This removable part holds one end of a gearbox countershaft, closing over its 6000 bearing (26 mm outside, 8 mm wide) after the shaft has been put in, with up to 2 mm of 19 × 26 mm shims behind the bearing. With the motor's axis as origin and the housing's ledge as datum face, the bearing's axis is at (−42.57, 0) and its near face is flush with the ledge; two 5 mm dowels stand 8 mm proud at (−24, ±42), M6 threads are at (−8, ±45), and a 27 mm pinion hub turns about the origin. It enters through a 114.3 mm round opening about the origin, drawn out to 33 mm radius about the bearing's axis, with 26 mm free above the ledge, and takes about 200 N radially and 170 N endwise in a jam; 1,500 a year, in fluid grease.

Gear contact depends on where this bearing sits, so the seat and the dowel holes are cut in one set-up. The part is milled from 6061-T6: the loads are small, and no casting tool is needed.

It is 12 mm thick. The 26 mm seat is 10 mm deep, for the bearing and 2 mm of shims. The remaining 2 mm is a lip with a 21 mm hole, which holds the shims and takes the thrust.

The outline spreads to both dowels and screws, 106 mm across, yet passes through the opening. Towards the motor's axis it is cut back to 22 mm from that axis, 8.5 mm clear of the pinion's hub. About 7.4 mm of metal stands round the seat, and the corners have an 8 mm radius, which the cutter needs at the two inner ones.

The dowel holes are reamed to 5.03 mm for 9 mm, then only 4.7 mm, so the dowels can't work out. The 6.6 mm screw holes leave location to the dowels.

The part in OpenSCAD (millimetres):

```openscad
// Bearing carrier.
//
// z runs from the housing's motor face into the gearbox, so the ledge is at z = 30
// and the part lies below it, its mating face up. x and y are from the motor's axis.

$fn = 96;

MODULE = 1.25;
HELIX = 20;
PINION_TEETH = 23;
COUNTER_TEETH = 41;
FACE_MODULE = MODULE / cos(HELIX);
COUNTER = [-FACE_MODULE * (PINION_TEETH + COUNTER_TEETH) / 2, 0];
LEDGE_Z = 30;
CARRIER_SCREWS = [[-8, -45], [-8, 45]];
DOWELS = [[-24, -42], [-24, 42]];
DOWEL_DRILL = 4.7;
DOWEL_SLIP = 5.03;
DOWEL_DEPTH = 9;
CARRIER_T = 12;
CARRIER_CORNER = 8;
M6_CLEAR = 6.6;
CARRIER_HALF = [[-22, 16], [0, 36], [0, 55], [-27, 49], [-63, 16]];
SMALL_BEARING = [10, 15.1, 26, 8];  // bore, inner land, outside diameter, width
COUNTER_BORE = SMALL_BEARING[2];
RELIEF_D = 21;
SHIM_ROOM = 2;
EDGE = 0.5;
COUNTER_START = LEDGE_Z - SMALL_BEARING[3];
eps = 0.01;

module outline() {
    mirrored = [for (i = [len(CARRIER_HALF) - 1 : -1 : 0])
        [CARRIER_HALF[i][0], -CARRIER_HALF[i][1]]];

    // rounds the outer and the inner corners
    offset(r = -CARRIER_CORNER)
        offset(r = 2 * CARRIER_CORNER)
            offset(delta = -CARRIER_CORNER)
                polygon(concat(CARRIER_HALF, mirrored));
}

// through hole, from the ledge down
module hole(d) {
    translate([0, 0, LEDGE_Z - CARRIER_T - eps])
        cylinder(d = d, h = CARRIER_T + 2 * eps);
}

module cbore_hole(d, cbore_d, cbore_depth) {
    hole(d);
    translate([0, 0, LEDGE_Z - cbore_depth])
        cylinder(d = cbore_d, h = cbore_depth + eps);
}

module carrier() {
    difference() {
        translate([0, 0, LEDGE_Z - CARRIER_T])
            linear_extrude(CARRIER_T)
                outline();

        // bearing seat, with its relief right through
        translate(COUNTER) {
            cbore_hole(RELIEF_D, COUNTER_BORE, LEDGE_Z - COUNTER_START + SHIM_ROOM);
            translate([0, 0, LEDGE_Z - EDGE])
                cylinder(r1 = COUNTER_BORE / 2, r2 = COUNTER_BORE / 2 + EDGE + eps, h = EDGE + eps);
        }

        // screws and dowels
        for (p = CARRIER_SCREWS)
            translate(p)
                hole(M6_CLEAR);
        for (p = DOWELS)
            translate(p)
                cbore_hole(DOWEL_DRILL, DOWEL_SLIP, DOWEL_DEPTH);
    }
}

carrier();
```
